A robot's wrist comes off for service, so the shaft that drives its last axis is divided. This part couples the halves. Datum: the front end of the forearm's shaft; sizes in mm, forward positive.

- Both shafts: male involute spline 15 x 0.6 x 23, pressure angle 20°, 14.9 over the teeth, with a 1.2 mm chamfer at the end.
- Forearm's shaft: teeth from -19.5 to 0, with a 3 mm cross hole at -8. The part stays on this shaft when the wrist is pulled off.
- Wrist's shaft: teeth from 0.5 to 17.5. It is pushed in blind and must slide.
- Another sleeve, 28 inside, turns round it at a different speed.
- A tube ends at -21.5 and must not be touched.
- 21 N m at peak, 3,000 rpm.
- Quantity: 150 a year.

One internal spline right through serves both shafts. It lets the part be turned from 42CrMo4 bar and broached in a single pull.

The length is 37 mm, exactly what the two sets of teeth cover. At the rear it keeps 2 mm from the tube.

The shorter engagement is 17 mm, of which the chamfers on bore and shaft leave the worth of 15. At 21 N m the 23 teeth push with 3 kN on about 315 mm², just under 10 MPa, low enough for a joint that slides a little as things warm up.

Outside it is 21 mm. That leaves 3 mm of wall over the spline, at about 16 MPa in torsion, and 3.5 mm of air to the sleeve around it.

A 3 mm hole is reamed across both walls, 11.5 mm from the rear end, for the pin that keeps the part on the forearm's shaft. The bore has a 1.5 mm chamfer at each end, so the wrist's shaft finds its way in without being seen.

CAD program (build123d, mm):

```python
"""Inner sleeve. Forward is +Z; the datum, the front end of the forearm's shaft, lies at z = 950.5."""

import math
from typing import NamedTuple
from build123d import *

FOREARM_LENGTH = 1230
BACKLASH = 0.08
SPLINE, SPLINE_PLAY, HOB_RUN = 0.6, 0.02, 10  # the wrist shafts' involute splines: module, play, and the neck that the hob runs out in
PITCH = {3: 0.5, 4: 0.7, 5: 0.8, 6: 1, 8: 1.25, 10: 1.5, 12: 1.75, 16: 2, 20: 2.5, 40: 1.5}
X, Y, Z = Vector(1, 0, 0), Vector(0, 1, 0), Vector(0, 0, 1)
CUT = Mode.SUBTRACT


def facing(at, out, turn=0):
    """The place at a point whose z looks along out."""
    return Plane(at, Y if abs(out.X) > 0.999 else X - out * out.X, out).location * Rot(0, 0, turn)


def level(z):
    return Plane.XY.offset(z)


def polar(r, angle, z=0):
    return Vector(r * math.cos(math.radians(angle)), r * math.sin(math.radians(angle)), z)


def outline(*corners):
    """A face through corners (x, y) or (x, y, radius)."""
    spots, edges, ends = [Vector(c[0], c[1]) for c in corners], [], []
    for k, corner in enumerate(corners):
        here = spots[k]
        if len(corner) < 3:
            ends.append((here, here))
            continue
        back, on = (spots[k - 1] - here).normalized(), (spots[(k + 1) % len(spots)] - here).normalized()
        reach = corner[2] / math.tan(math.radians(back.get_angle(on)) / 2)
        ends.append((here + back * reach, here + on * reach))
        edges.append(Edge.make_tangent_arc(ends[-1][0], -back, ends[-1][1]))
    edges += [Edge.make_line(ends[k - 1][1], ends[k][0]) for k in range(len(ends)) if (ends[k - 1][1] - ends[k][0]).length > 1e-6]
    face = Face(Wire(edges))
    return face if face.normal_at().Z > 0 else -face


def oblong(x0, x1, y0, y1, radius=0):
    return outline(*[(x, y, radius) if radius else (x, y) for x, y in ((x0, y0), (x1, y0), (x1, y1), (x0, y1))])


def spun(profile, at=(0, 0, 0), along=Z):
    """A profile of (radius, height) revolved about an axis."""
    return facing(at, along) * Solid.revolve(Plane.XZ * outline(*profile), 360, Axis.Z)


def broken(*corners):
    """A turning profile of (radius, z); a third number chamfers that corner."""
    spots, profile = [Vector(c[0], c[1]) for c in corners], []
    for k, corner in enumerate(corners):
        near = (spots[k - 1], spots[(k + 1) % len(spots)])
        profile += [tuple(spots[k] + (n - spots[k]).normalized() * corner[2])[:2] for n in near] if len(corner) > 2 else [corner]
    return profile


class Hole(NamedTuple):
    """Drilled, tapped or reamed, from a mouth that looks along out."""

    at: Vector
    out: Vector
    d: float
    depth: float
    kind: str = "drilled"
    blind: bool = False
    fine: float = 0

    def pitch(self):
        return self.fine or PITCH[self.d]

    def drill(self):
        """The drill's diameter, and how deep that goes."""
        if self.kind == "tapped":
            return round(self.d - self.pitch(), 2), self.depth + 3 * self.pitch() * self.blind
        return (self.d - 0.2, self.depth + 0.5 * self.blind) if self.kind == "reamed" else (self.d, self.depth)

    def solid(self):
        d, depth = self.drill()
        end = [(d / 2, self.depth), (d / 2, depth)] if depth > self.depth else []
        profile = [(0, -1), (self.d / 2, -1), (self.d / 2, self.depth), *end, (0, depth + 0.3 * d * self.blind)]
        return spun(profile, self.at, -self.out)


class Seat(NamedTuple):
    """A milled or bored recess with a lead-in; cored is the hole that is there before."""

    at: Vector
    out: Vector
    d: float
    depth: float
    lead: float = 0
    cored: float = 0

    def solid(self):
        r = self.d / 2
        mouth = [(r + self.lead, 0), (r, self.lead)] if self.lead else [(r, 0)]
        return spun([(0, 0), *mouth, (r, self.depth), (0, self.depth)], self.at, -self.out)


class Flat(NamedTuple):
    """A face milled down from the stock that stands over it."""

    face: Face
    out: Vector
    stock: float = 4

    def solid(self):
        return Solid.extrude(self.face, self.out * self.stock)


def machine(cuts):
    for kind in (Flat, Seat, Hole):
        if tools := [cut.solid() for cut in cuts if isinstance(cut, kind)]:
            add(tools, mode=CUT)


def flank(module, teeth, backlash=BACKLASH):
    """Radius and half angle of an involute tooth, from where the involute starts to the tip."""
    pitch, pressure = module * teeth / 2, math.radians(20)
    base = pitch * math.cos(pressure)
    rolls = [math.sqrt((r / base) ** 2 - 1) for r in (max(base * 1.0005, pitch - 1.25 * module), pitch + module)]
    half = (math.pi * module / 2 - backlash) / (2 * pitch) + math.tan(pressure) - pressure
    steps = [rolls[0] + (rolls[1] - rolls[0]) * k / 4 for k in range(5)]
    return [(base * math.hypot(1, t), math.degrees(half - t + math.atan(t))) for t in steps]


def toothed(module, teeth, backlash=BACKLASH):
    """A spur gear's outline, with a tooth on +x."""
    curve, root, step, edges = flank(module, teeth, backlash), module * (teeth / 2 - 1.25), 360 / teeth, []
    foot = curve[0][1]
    for k in range(teeth):
        rise, fall = ([polar(r, k * step + hand * a) for r, a in curve] for hand in (-1, 1))
        edges += [Edge.make_spline(rise), Edge.make_line(rise[-1], fall[-1]), Edge.make_spline(fall[::-1])]
        if curve[0][0] > root + 1e-6:
            edges += [Edge.make_line(polar(root, k * step - foot), rise[0]), Edge.make_line(fall[0], polar(root, k * step + foot))]
        edges.append(Edge.make_line(polar(root, k * step + foot), polar(root, (k + 1) * step - foot)))
    return Face(Wire(edges))


class Splined(NamedTuple):
    """An involute spline that fits within a shaft's diameter, with a tooth on +x."""

    d: float

    def teeth(self):
        return round(self.d / SPLINE) - 2

    def tip(self):
        return self.d / 2 - 0.05

    def bore(self):
        """The radius of a hub before it is broached."""
        return self.d / 2 - 0.95

    def neck(self, z, toward=1):
        return self.d / 2 - 1.45, self.d / 2 + 1, *sorted((z, z + toward * HOB_RUN))

    def broach(self):
        curve, step = flank(SPLINE, self.teeth(), 0), 360 / self.teeth()
        return [tuple(polar(r, k * step + hand * a))[:2] for k in range(self.teeth()) for hand in (-1, 1) for r, a in curve[::-hand]]

    def hobbed(self, z0, z1):
        hobbed(SPLINE, self.teeth(), z0 - 1, z1 + 1, SPLINE_PLAY)

    def broached(self, z0, z1):
        extrude(level(z0) * outline(*self.broach()), z1 - z0, mode=CUT)


INNER_TAIL = 154.5
MIDDLE_TAIL = 176
SPINDLE_SPLINE = (262, 279)
MIDDLE_SPLINE = (301, 319)
INNER_SPLINE = (279.5, 299)
SMALL_SPLINE = Splined(15)


def turned(profile, grooves=()):
    revolve(Plane.XZ * outline(*profile), Axis.Z)
    for floor, mouth, z0, z1 in grooves:
        revolve(Plane.XZ * oblong(min(floor, mouth), max(floor, mouth), z0, z1), Axis.Z, mode=CUT)


def hobbed(module, teeth, z0, z1, backlash=BACKLASH):
    extrude(level(z0) * Face(Wire.make_circle(module * (teeth / 2 + 2)), [toothed(module, teeth, backlash).outer_wire()]), z1 - z0, dir=Z, mode=CUT)


def span(profile):
    return min(z for _, z in profile), max(z for _, z in profile)


def from_elbow(ends):
    return tuple(FOREARM_LENGTH - end for end in ends[::-1])


MIDDLE_TEETH = from_elbow(MIDDLE_SPLINE)
MIDDLE_END = MIDDLE_TEETH[1]
MIDDLE_NEEDLES = (MIDDLE_TAIL + 4, MIDDLE_END - 70)  # two needle bearings in the tube carry the forearm's shaft, so that it would whirl only at 3900 rpm
INNER_TEETH, SPINDLE_TEETH = [(INNER_TAIL, MIDDLE_NEEDLES[0] - HOB_RUN), from_elbow(INNER_SPLINE)], from_elbow(SPINDLE_SPLINE)
INNER_END = INNER_TEETH[1][1]
SLEEVE_PIN = Z * (INNER_END - 8)
INNER_SLEEVE = broken((SMALL_SPLINE.bore(), INNER_TEETH[1][0], 1.5), (10.5, INNER_TEETH[1][0], 0.5), (10.5, SPINDLE_TEETH[1], 0.5), (SMALL_SPLINE.bore(), SPINDLE_TEETH[1], 1.5))
INNER_SLEEVE_CUTS = [Hole(SLEEVE_PIN + X * 10.5, X, 3, 22, "reamed")]

with BuildPart() as sleeve:
    turned(INNER_SLEEVE)
    SMALL_SPLINE.broached(*span(INNER_SLEEVE))
    machine(INNER_SLEEVE_CUTS)

result = sleeve.part
```
